- Hinge pin of a drone's folding arm.
- It passes through a root 35 mm high, with 5 mm holes in two ears, each 2.4 mm thick at the outer faces. Between them turn two bronze bushes of 5 mm bore, centred 12.7 mm above and below the middle. They sit in the arm's end, which is 30 mm high and has 0.1 mm of play to each ear.
- Load: with the lock open, an arm of 1 kg hangs out with its centre 300 mm away. That tilts the bushes with about 120 N each, three times that in a jolt. In flight a separate lock carries the bending.
- The arm swings 135° by hand, several times a day, in rain and dust.
- One end is free for a tool. Beyond the other face only 3.5 mm is free, because a neighbouring arm folds past it.
- It must come out for repairs.
- 600 needed each year.

Rain and bronze bushes call for a smooth stainless pin; 303 turns easily and is passivated afterwards.

The shank is 4.96 mm, a running fit in the 5 mm bushes. In a jolt, 360 N acts about 3.7 mm from the ear's middle: 1,330 / 12 is 110 MPa, which 303 carries.

The tight end decides the fastening. An M4 thread takes a thin nut on a 0.8 mm washer, and the pin ends 3.0 mm past the root, inside the 3.5 mm allowed. The shank stops 0.3 mm short of that face, so the nut bears on the washer and not on the pin's shoulder.

At the free end a head of 9 mm diameter and 2.4 mm height spreads the nut's light pull over the ear. It has a 3 mm hexagon socket, 2.2 mm deep, to screw the pin into the nut.

The nut is run up only until it touches: drawn tight, it would bend the ears in by their 0.1 mm of play and pinch the arm. So little pull doesn't hold a nut on a pin that the arm tugs at with every swing. Removable thread locker on the M4 thread does, and still lets the pin come out for repairs.

The part in build123d (millimetres):

```python
"""Pivot pin. z = 0 is under the head, on the root's outer face; the root's middle lies at z = -17.5, and the thread is at the lower end."""

import math
from functools import cache
from build123d import *

ROOT_H = 35
PIN_D = 5
PIN_HEAD = (9, 2.4)
PIN_THREAD = 3
PIN_KEY = 3
DOWN = (Align.CENTER, Align.CENTER, Align.MAX)
X, Y, Z = Vector(1, 0, 0), Vector(0, 1, 0), Vector(0, 0, 1)


def facing(way, points):
    return [Plane(point, z_dir=way).location for point in points]


def outline(points, plane=Plane.XY, rounded=0, corners=None):
    """A polygon, with all its corners, or the numbered ones, rounded."""
    with BuildSketch(plane) as sketch:
        Polygon(*points, align=None)
        if rounded:
            chosen = points if corners is None else [points[k] for k in corners]
            fillet([v for v in sketch.vertices() if any(math.dist((v.X, v.Y), p) < 0.01 for p in chosen)], rounded)
    return sketch.sketch


def spin(profile, axis=Axis.Z, mode=Mode.ADD):
    """Revolves a half section, given as (radius, place along the axis)."""
    radial = X if axis.direction != X else Y
    revolve(outline(profile, Plane((0, 0, 0), x_dir=radial, z_dir=radial.cross(axis.direction))), axis, mode=mode)


def bore(d, depth, way, points):
    """Holes into a face that looks along way."""
    with Locations(*facing(way, points)):
        Cylinder(d / 2, depth, align=DOWN, mode=Mode.SUBTRACT)


PIN = [(0, PIN_HEAD[1]), (PIN_HEAD[0] / 2 - 0.4, PIN_HEAD[1]), (PIN_HEAD[0] / 2, PIN_HEAD[1] - 0.4), (PIN_HEAD[0] / 2, 0), (PIN_D / 2 - 0.02, 0), (PIN_D / 2 - 0.02, -ROOT_H + 0.3),
       (2, -ROOT_H + 0.3), (2, -ROOT_H - PIN_THREAD + 0.4), (1.6, -ROOT_H - PIN_THREAD), (0, -ROOT_H - PIN_THREAD)]


@cache
def make_pivot_pin():
    with BuildPart() as pin:
        spin(PIN)
        bore(PIN_KEY, 4, Z, [(0, 0, PIN_HEAD[1])])
        with BuildSketch(Plane.XY.offset(PIN_HEAD[1])):
            RegularPolygon(PIN_KEY / 2 + 0.02, 6, major_radius=False)
        extrude(amount=-2.2, mode=Mode.SUBTRACT)
    return pin.part


result = make_pivot_pin()
```
